Datum: middle of the aircraft's frame, x forward, y left, z up, mm.

- Closes the room between frame and sensor deck, ahead of two batteries.
- Frame top: z 24, front corners (131, ±42) and (89, ±67). Deck underside: z 114, reaching x 137.8 and y ±68.8.
- Both have tabs inside the wall for 2.2 mm screws, 6 mm from each edge: at x 58 on the sides, y ±29 in front.
- Battery faces: x 44.8. Sockets at y ±43.5, z 69, bodies 26 × 10, two M2.5 screws 33 apart. Plugging in pushes with about 30 N.
- Front camera: z 46, barrel 14.4, two M2 screws 26 apart.
- Service socket: right side, x 80, z 98, body 13.
- Cooling air enters in front below z 97 and leaves at the front corners above z 98.
- A duct glued inside, from its floor at z 79 up to the deck, joins the air's inlet and outlets and keeps the rain that comes in there from the wiring.
- Rain and spray. 20,000 a year.

The shell joins two outlines and carries sockets, so I make it a tube, open at top and bottom, with a 1.6 mm wall. It is injection moulded in PC-ABS.

The deck is larger than the frame, and the flare between them serves as draft: about 1° on sides and rear, 4° in front. The core leaves through the wide top.

Every other opening looks forward, aft, left or right, so four slides form them all and nothing is drilled. The eight holes for the tabs' screws are 2.6 mm. The camera and the service socket get round holes of 14.8 and 13.3 mm, and each battery socket a 26.6 × 10.6 mm window.

Air enters through three slots, 56 × 3 mm, and leaves through three on each front corner, 24 mm long in side view. The inlets end at z 94 and the outlets start at z 98.5, so a partition fits between them. The rear wall stands at x 47 at socket height, 2.2 mm clear of the batteries.

The part in build123d (millimetres):

```python
"""Nose shell."""

import math
from build123d import *

def tan(degrees):
    return math.tan(math.radians(degrees))


def both(*left):
    """A symmetric outline from its left half, front to back, as (x, y, corner radius)."""
    return [*left, *((x, -y, r) for x, y, r in reversed(left))]


def rect(x0, x1, y0, y1, r=0):
    return [(x1, y1, r), (x0, y1, r), (x0, y0, r), (x1, y0, r)]


FORE = (1, 0, 0)
AFT = (-1, 0, 0)
LEFT = (0, 1, 0)
RIGHT = (0, -1, 0)
SIDES = (1, -1)
WALL = 1.6
CLEAR_D = 2.5
FRAME_TOP = 24
NOSE_FOOT = both((130.5, 42, 7), (89.5, 66.6, 7), (47.8, 66.6, 3))
NOSE_HEAD = both((137, 43, 7), (95, 68.2, 7), (46.2, 68.2, 3))
DECK_LOW = 114
TAB_X, TAB_Y, TAB_RISE = 58, 29, 6  # screws that hold the nose
PILOT_CAMERA_Z, PILOT_CAMERA_PITCH, SERVICE_PORT = 46, 26, (80, 98)
PACK_Y = 43.5
PACK_Z = 69
SOCKET_PITCH = 33


def rounded_corners(points, z, inset):
    """For each corner of an outline drawn in by inset: the corner, its radius, and its arc's start, middle and end."""
    spots, runs = [Vector(p[0], p[1], z) for p in points], []
    for k, spot in enumerate(spots):
        a, b = (spot - spots[k - 1]).normalized(), (spots[(k + 1) % len(spots)] - spot).normalized()
        turn = math.atan2(a.cross(b).Z, a.dot(b))
        inward = Vector(-a.Y - b.Y, a.X + b.X).normalized()
        corner = spot + inward * (inset / math.cos(turn / 2))
        r = max(points[k][2] - inset * math.copysign(1, turn), 0.3) if points[k][2:] and points[k][2] else 0
        lead, sag = r * abs(math.tan(turn / 2)), math.copysign(r / math.cos(turn / 2) - r, turn)
        runs.append((corner, r, corner - a * lead, corner + inward * sag, corner + b * lead))
    return runs


def outline(points, z=0, inset=0, plane=Plane.XY):
    """A face from an anticlockwise list of (x, y) or (x, y, corner radius), drawn in by inset."""
    runs, edges = rounded_corners(points, z, inset), []
    for k, (_, r, start, middle, end) in enumerate(runs):
        edges.append(Edge.make_line(runs[k - 1][-1], start))
        if r:
            edges.append(Edge.make_three_point_arc(start, middle, end))
    return plane * Face(Wire(edges))


def sections(points, *levels, plane=Plane.XY):
    """The outline at each (height, inset), for a drafted loft."""
    return [outline(points, z, inset, plane) for z, inset in levels]


def prism(points, *levels, plane=Plane.XY):
    return Solid.make_loft([face.outer_wire() for face in sections(points, *levels, plane=plane)], ruled=True)


def post(at, along, d, length, draft=0.5):
    """A boss or core pin that starts at its root and is d across at its tip."""
    plane = Plane(at, z_dir=along)
    if not draft:
        return Solid.make_cylinder(d / 2, length, plane)
    return Solid.make_cone(d / 2 + length * tan(draft), d / 2, length, plane)


def cut(shapes):
    add(shapes, mode=Mode.SUBTRACT)


def point(place, x=0, y=0, z=0):
    return [round(v, 4) for v in (place * Pos(x, y, z)).position]


def facing(at, way, across):
    return Plane(at, x_dir=across, z_dir=way).location


def nose_wall(way, across, z):
    """A place on the outside of one of the nose's leaning walls: z points out, y up."""
    corner, axis = {FORE: (0, 0), LEFT: (2, 1), AFT: (2, 0), RIGHT: (3, 1)}[way]
    foot, slope = NOSE_FOOT[corner][axis], (NOSE_HEAD[corner][axis] - NOSE_FOOT[corner][axis]) / (DECK_LOW - FRAME_TOP)
    out = foot + slope * (z - FRAME_TOP)
    return facing((across, out, z) if axis else (out, across, z), (way[0], way[1], -slope * way[axis]), (-way[1], way[0], 0))


TABS = [(LEFT, TAB_X), (RIGHT, TAB_X), (FORE, TAB_Y), (FORE, -TAB_Y)]
LOW_TABS = [nose_wall(way, across, FRAME_TOP + TAB_RISE) for way, across in TABS]
HIGH_TABS = [nose_wall(way, across, DECK_LOW - TAB_RISE) for way, across in TABS]
SOCKETS = [nose_wall(AFT, side * PACK_Y, PACK_Z) for side in SIDES]
PILOT_CAMERA, SERVICE = nose_wall(FORE, 0, PILOT_CAMERA_Z), nose_wall(RIGHT, *SERVICE_PORT)


def nose_body(inset=0):
    return Solid.make_loft([outline(NOSE_FOOT, FRAME_TOP, inset).outer_wire(), outline(NOSE_HEAD, DECK_LOW, inset).outer_wire()], ruled=True)


def nose_windows():
    """The nose's openings, by the way that each looks."""
    def bore(seat, way, d, dx=0):
        return post(Vector(point(seat, dx)) + Vector(way) * 10, -Vector(way), d, 13.5)

    windows = {way: [] for way in (FORE, AFT, LEFT, RIGHT)}
    for seat, (way, _) in zip(LOW_TABS + HIGH_TABS, TABS * 2):
        windows[way].append(bore(seat, way, CLEAR_D + 0.1))
    windows[FORE] += [bore(PILOT_CAMERA, FORE, 14.8), *(bore(PILOT_CAMERA, FORE, 2.5, side * PILOT_CAMERA_PITCH / 2) for side in SIDES)]
    windows[FORE] += [prism(rect(-28, 28, z, z + 3, 1.2), (125, 0), (145, -0.3), plane=Plane.YZ) for z in (80, 85.5, 91)]  # air inlet
    windows[RIGHT].append(bore(SERVICE, RIGHT, 13.3))
    for side, way, socket in zip(SIDES, (LEFT, RIGHT), SOCKETS):
        windows[way] += [prism(rect(103, 127, z, z + 3, 1.2), (-side * 40, 0), (-side * 78, -0.5), plane=Plane.XZ) for z in (98.5, 103.5, 108.5)]  # air outlet
        windows[AFT] += [bore(socket, AFT, 2.8, dx * SOCKET_PITCH / 2) for dx in SIDES]
        windows[AFT].append(prism(rect(side * PACK_Y - 13.3, side * PACK_Y + 13.3, PACK_Z - 5.3, PACK_Z + 5.3, 1), (50, 0), (37, -0.2), plane=Plane.YZ))
    return windows


with BuildPart() as nose:
    add(nose_body())
    cut(nose_body(WALL))
    for windows in nose_windows().values():
        cut(windows)

result = nose.part
```
